This gear wheel takes the swing motor's torque to the input of a hollow 43:1 reducer. Heights are from the top face of the reducer's input flange, upward.

- Input flange: 170 mm across and 16 mm thick, with six M8 threads on a 148 mm circle. It must centre the wheel.
- Pinion: 34 teeth, module 2.5, 20°, with its axis 175 mm away and its teeth from -6 to 28 mm. It gives 87.5 N m at peak and turns at up to 3,000 rpm.
- Ball bearing 110 x 140 x 16, from 31 to 47 mm. It carries the wheel in the housing.
- A fixed cable tube, 90 mm across, passes through the middle.
- The housing's roof is at 32 mm, where the chamber is 284 mm across.

It runs in grease, two shifts a day. One a robot, 300 a year.

The centre distance fixes the teeth: 2 x 175 / 2.5 - 34 = 106, with a tip diameter of 270 mm. Peak tooth force is 87.5 / 0.0425 = 2.06 kN. Over a 30 mm face that bends the teeth only lightly, so wear decides the material. I hob the wheel in 16MnCr5 and case-harden it. The flanks stay unground, so the teeth of each gear are cut 0.15 mm thinner. That gives the pair 0.3 mm of backlash, which the 43:1 behind them makes harmless.

The face runs from -4 to 26 mm, so the pinion overlaps it by 2 mm at each end. A recess 4 mm deep in the underside drops over the 170 mm flange and centres the wheel. The screw heads are sunk, since only 6 mm is left under the roof and an M8 head is 8 mm high.

On top, a 117 mm shoulder and a ground 110 mm seat carry the bearing. The 94 mm bore clears the fixed tube by 2 mm all round.

The part in FreeCAD (millimetres):

```python
"""Swing wheel. z = 0 is its underside, 4 mm below the top face of the reducer's input flange."""

import math
import FreeCAD as App
import Part
from FreeCAD import Vector

PRESS = 0.02  # on a bearing's ground journal, m6
CLEAR = {3: 3.4, 4: 4.5, 5: 5.5, 6: 6.6, 8: 9, 10: 11, 12: 13.5, 16: 17.5, 20: 22}
SINK = {6: 11, 8: 15, 10: 18, 12: 20, 16: 26}  # counterbores
TUBE = 90
MODULE = 2.5
WHEEL = 106
FACE = 30
FLANGE = 170
SCREWS = (6, 8, 148)
BEARING = (110, 140, 16)
WHEEL_PILOT = 4
WHEEL_SHOULDER = 5
BACKLASH = 0.15  # on each gear; twice the usual, as the hardened flanks are not ground


def polar(length, angle):
    return Vector(length * math.cos(math.radians(angle)), length * math.sin(math.radians(angle)), 0)


def ring(count, _thread, circle, start=None):
    """The places of a ring of screws; they straddle x unless a start is given."""
    start = 180 / count if start is None else start
    return [polar(circle / 2, start + 360 * k / count) for k in range(count)]


def turned(profile):
    """A profile of (diameter, z) revolved about z."""
    points = [Vector(d / 2, 0, z) for d, z in profile]
    face = Part.Face(Part.makePolygon(points + points[:1]))
    return face.revolve(Vector(0, 0, 0), Vector(0, 0, 1), 360)


def broken(profile, size=0.5):
    """A turned profile with its outside square corners chamfered."""
    points = [Vector(d / 2, z, 0) for d, z in profile]
    sense = sum(a.cross(b).z for a, b in zip(points, points[1:] + points[:1]))
    out = []
    for before, here, after in zip(points[-1:] + points[:-1], points, points[1:] + points[:1]):
        come, go = (here - before).normalize(), (after - here).normalize()
        corner = here.x > 0 and abs(come.dot(go)) < 1e-6 and come.cross(go).z * sense > 0
        out += [here - come * size, here + go * size] if corner else [here]
    return [(round(2 * p.x, 3), round(p.y, 3)) for p in out]


def teeth(module, count):
    """The outline of an involute spur gear, 20 degrees, with a tooth on x."""
    pitch, pressure = module * count / 2, math.radians(20)
    base, root, tip = pitch * math.cos(pressure), pitch - 1.25 * module, pitch + module

    def half(r):
        roll = math.acos(min(base / r, 1))
        return math.degrees((math.pi * module / 2 - BACKLASH) / (2 * pitch) + math.tan(pressure) - pressure - math.tan(roll) + roll)

    radii, step, edges = (root, pitch - module / 8, tip), 360 / count, []
    for k in range(count):
        rise, fall = [[polar(r, k * step + way * half(r)) for r in radii] for way in (-1, 1)]
        edges += [Part.Arc(*rise).toShape(), Part.LineSegment(rise[-1], fall[-1]).toShape(), Part.Arc(*fall[::-1]).toShape(),
                  Part.LineSegment(fall[0], polar(root, (k + 1) * step - half(root))).toShape()]
    return Part.Face(Part.Wire(edges))


def wheel_profile():
    tip, (journal, _, wide), bore, seat = MODULE * (WHEEL + 2), BEARING, TUBE + 4, FACE + WHEEL_SHOULDER
    return broken([(bore, WHEEL_PILOT), (FLANGE, WHEEL_PILOT), (FLANGE, 0), (tip, 0), (tip, FACE), (journal + 7, FACE),
                   (journal + 7, seat), (journal + PRESS, seat), (journal + PRESS, seat + wide), (bore, seat + wide)])


def make_swing_wheel():
    m = SCREWS[1]
    blank = turned([(d + 0.02 * (d > MODULE * (WHEEL + 1.9)), z) for d, z in wheel_profile()])
    blank.rotate(Vector(0, 0, 0), Vector(0, 0, 1), 180 / WHEEL)  # the seam falls in a gap between teeth
    gear = teeth(MODULE, WHEEL).translated(Vector(0, 0, -100)).extrude(Vector(0, 0, 200))
    part = blank.common(gear)
    for spot in ring(*SCREWS):
        hole = Part.makeCylinder(CLEAR[m] / 2, FACE, spot)
        sink = Part.makeCylinder(SINK[m] / 2, m + 2, spot + Vector(0, 0, FACE - (m + 2)))
        part = part.cut(hole).cut(sink)
    return part


result = make_swing_wheel()
Part.show(result)
```
